Three motor leads pass from the winding up into the terminal box through a hole in the aluminium housing. Something must protect them there and close the hole.

Datum: the housing's flat top.
- Hole: 20 mm across, through 19 mm of metal, with a sharp lower edge.
- Above it the terminal box has a matching 20 mm opening. Its underside stops 1.6 mm above the housing.
- Leads: three, 4 mm over their silicone insulation, 390 V.
- They come straight up from the winding's head and shake with the motor.
- The housing reaches 110 °C, the winding 155 °C.
- Dust in the box must not fall into the motor.
- Fitted by hand from above, before the box; 2,000 a year.

The leads need a soft lining over the whole depth of the hole, past its sharp lower edge, and a lid with a close hole for each. One silicone moulding does both and stands the heat.

The sleeve reaches 21 mm down, tapers by 1° to go in easily, and has a wall of about 2 mm, which keeps the leads off the metal. The housing is round inside, so the hole's sharp lower edge lies 19 to 19.7 mm down. A sleeve of 18 mm would stop at least 1 mm short of it, and a shaking lead could chafe through to the housing there. At 21 mm the sleeve passes the edge by at least 1.3 mm all round and still ends 1.5 mm above the winding's head. At the top a 6 mm thick head closes the hole. Its three holes are 3.6 mm, 0.4 mm smaller than the leads, so that the silicone grips, and at least 5 mm of silicone separates them. At equal size they would only touch the leads, and a hole moulded slightly large would let dust through.

A flange, 24 mm across and 2 mm thick, lies on the housing. The box presses it to 1.6 mm, a squeeze of a fifth, which seals the rim and holds the bush without glue or a clip. The flange is 2 mm wider than the hole all round, so the box's rim catches it everywhere.

The part in FreeCAD (millimetres):

```python
"""Lead bush. Lines the housing's opening and shuts it round the three phase leads; the terminal box squeezes its flange."""

from math import radians, tan
import FreeCAD as App
import Part
from FreeCAD import Vector

PHASE_LEAD_D, LEAD_GRIP = 4, 0.4  # the head's holes are this much smaller than the leads
LEAD_HOLE_D = 20
PHASE_LEADS = ((-5, 0), (2, -5), (2, 5))
BUSH_L, BUSH_WALL, BUSH_HEAD_T, BUSH_FLANGE_D = 21, 2, 6, 24  # the sleeve passes the hole's sharp lower edge; the head shuts the opening
GASKET_T = 2


def lean(height, angle):
    return height * tan(radians(angle))


def turned(points):
    """A solid of revolution about z from its (radius, z) outline."""
    outline = [Vector(r, 0, z) for r, z in points]
    face = Part.Face(Part.makePolygon(outline + outline[:1]))
    return face.revolve(Vector(0, 0, 0), Vector(0, 0, 1), 360)


outside, flange, bore, less = LEAD_HOLE_D / 2, BUSH_FLANGE_D / 2, LEAD_HOLE_D / 2 - BUSH_WALL, lean(BUSH_L, 1)
bush = turned([(0, GASKET_T), (flange, GASKET_T), (flange, 0), (outside, 0), (outside - less, -BUSH_L), (bore, -BUSH_L),
               (bore - less, GASKET_T - BUSH_HEAD_T), (0, GASKET_T - BUSH_HEAD_T)])
for x, y in PHASE_LEADS:
    bush = bush.cut(Part.makeCylinder((PHASE_LEAD_D - LEAD_GRIP) / 2, BUSH_HEAD_T, Vector(x, y, GASKET_T - BUSH_HEAD_T)))

result = bush
Part.show(result)
```
